This is the front plate of a stacker's lifting carriage, 300 a year. Datum: centreline and fork tops.

Two forks, 180 wide and 55 deep with 6 mm tops, butt against it, centred at ±190. Each carries 6.9 kN, 600 ahead. Inside each, two 12 mm ribs, outer faces 70 from the fork's middle, run back through the plate. Lowered, the forks straddle 110 wide truck legs that reach 10 below their tops.

Behind it are a box 800 wide, from 50 below the datum to 185 above it, and two roller plates at 281 to 301 from centre, up to 304. A load flap slides on guides in 10 mm bushes at ±65, 10 up, shared with the box's rear plate; its 17 mm spring sits at 0 and an M12 sensor at −34. A 66 × 30 camera looks out at 260, on M4 screws 90 apart. Cable tubes, 13 in diameter, pass at ±113.5, 24 down.

Ribs and legs both need to pass where the forks join, so the plate has two notches, 140.4 wide, open at the bottom. They leave 0.2 outside each pair of ribs. They stop 6 below the fork tops, which keeps 4 mm above the legs and gives each fork's 6 mm top solid plate to be welded to. The ribs carry on into the box behind, so the fork's bending doesn't have to pass through this plate alone.

It is 10 mm S355, laser-cut. It is 800 wide like the box up to 190, then slopes in to 540 at its top, 445 up. At 304 it is still about 340 from centre, so it covers the roller plates.

The camera window is 70 × 34 and the spring's hole 19. The openings for the cable tubes run into the notches. Welding moves the plate, so the bush holes are finished afterwards in line with those in the rear plate; otherwise the flap's guides would bind. Cut at their finished 10, they would leave nothing to ream, so the laser cuts them at 8, which leaves 1 mm all round. The rear plate's designer is asked to cut its two at 8 as well.

CAD program (build123d, mm):

```python
"""Face plate, drawn lying flat: x runs across from the centreline, y up from the fork tops, z toward the forks."""

import math
from build123d import *

def sin(degrees):
    return math.sin(math.radians(degrees))


def tan(degrees):
    return math.tan(math.radians(degrees))


def pair(across, z=0):
    return [(i * across / 2, 0, z) for i in SIDES]


SIDES = (-1, 1)
UP = (0, 0, 1)
DOWN = (0, 0, -1)
AFT = (1, 0, 0)
FIT_UP = 0.2  # play between plates that are slotted together for welding
TRACK = 380
LEG_Y = TRACK / 2
FORK_H = 55
FORK_T = 6
RIB_T = 12
RIB_Y = 58
NOSE_H = 36
CONDUIT_D = 13
FACE_T = 10
FACE_Y = 400
FACE_TOP = 445
FACE_TOP_Y = 270
BOX_TOP = 185
BOX_D = 34
FLAP_Z = 10
FLAP_TRAVEL = 8
FLAP_SPAN = 130
FLAP_SENSOR_Y = -34
FLAP_PILOT_D = 8  # opened and reamed to 10 for the bushes after welding, in line with the rear plate's
FLAP_SPRING = dict(wire=1.5, outer=17, active_coils=10, free_length=62, fitted_length=BOX_D + FACE_T + FLAP_TRAVEL)
PALLET_CAMERA_Z = 260
CAMERA_SCREWS = pair(90)


def place(at, way=UP, x=None):
    return Plane(origin=at, x_dir=x, z_dir=way).location


def path(corners):
    """Lines through corners (u, v); a third number rounds the corner, or chamfers it if negative."""
    at = Vector(corners[0][:2])
    for before, corner, after in zip(corners, corners[1:], corners[2:]):
        tip, r = Vector(corner[:2]), corner[2] if len(corner) > 2 else 0
        back, on = (Vector(before[:2]) - tip).normalized(), (Vector(after[:2]) - tip).normalized()
        half = back.get_angle(on) / 2
        setback = r / tan(half) if r > 0 else -r
        Line(at, tip + back * setback)
        at = tip + on * setback
        if r > 0:
            ThreePointArc(tip + back * setback, tip + (back + on).normalized() * (r / sin(half) - r), at)
        elif r < 0:
            Line(tip + back * setback, at)
    Line(at, corners[-1][:2])


def outline(corners, plane=Plane.XY):
    start = tuple((a + b) / 2 for a, b in zip(corners[0][:2], corners[-1][:2]))
    with BuildSketch(plane) as sketch:
        with BuildLine():
            path([start, *corners, start])
        make_face()
    return sketch.sketch


def both_u(half):
    return [*half, *[(-u, *rest) for u, *rest in half[::-1]]]


def both_v(half):
    return [*half, *[(u, -v, *rest) for u, v, *rest in half[::-1]]]


def spots(points, way):
    return Locations(*[p if isinstance(p, Location) else place(p, way, AFT if way in (UP, DOWN) else None) for p in points])


def pegs(points, d, length, way=UP, mode=Mode.ADD):
    with spots(points, way):
        Cylinder(d / 2, length, align=(Align.CENTER, Align.CENTER, Align.MIN), mode=mode)


def holes(points, d, depth, way=UP):
    pegs(points, d, depth, way, Mode.SUBTRACT)


def pads(points, length, width, height, r=0, mode=Mode.ADD):
    """Blocks that stand on the points, with upright edges of radius r."""
    with BuildPart() as pad:
        extrude(outline(both_v([(length / 2, width / 2, r), (-length / 2, width / 2, r)])), height)
    with spots(points, UP):
        add(pad.part, mode=mode)


def windows(points, length, width, depth, r=0):
    pads(points, length, width, depth, r, Mode.SUBTRACT)


TIP_CABLE_Y, TIP_Z = LEG_Y - RIB_Y - RIB_T - CONDUIT_D / 2, -FORK_T - NOSE_H / 2


def leg_notch(half):
    return [(LEG_Y - half, -FORK_H), (LEG_Y - half, -FORK_T), (LEG_Y + half, -FORK_T), (LEG_Y + half, -FORK_H)]


with BuildPart() as plate:
    extrude(outline(both_u([*leg_notch(RIB_Y + RIB_T + FIT_UP), (FACE_Y, -FORK_H, 5), (FACE_Y, BOX_TOP + 5, 30), (FACE_TOP_Y, FACE_TOP, 30)])), FACE_T)
    windows([(side * (TIP_CABLE_Y + 4), TIP_Z) for side in SIDES], CONDUIT_D + 9, CONDUIT_D + 1, FACE_T, 6)  # for the conduits
    windows([(0, PALLET_CAMERA_Z)], 70, 34, FACE_T, 8)
    holes([(y, PALLET_CAMERA_Z) for y, _, _ in CAMERA_SCREWS], 4, FACE_T)
    holes([(y, FLAP_Z) for y, _, _ in pair(FLAP_SPAN)], FLAP_PILOT_D, FACE_T)
    holes([(0, FLAP_Z)], FLAP_SPRING["outer"] + 2, FACE_T)
    holes([(FLAP_SENSOR_Y, FLAP_Z)], 12, FACE_T)  # M12 x 1 for the load sensor

result = plate.part
```
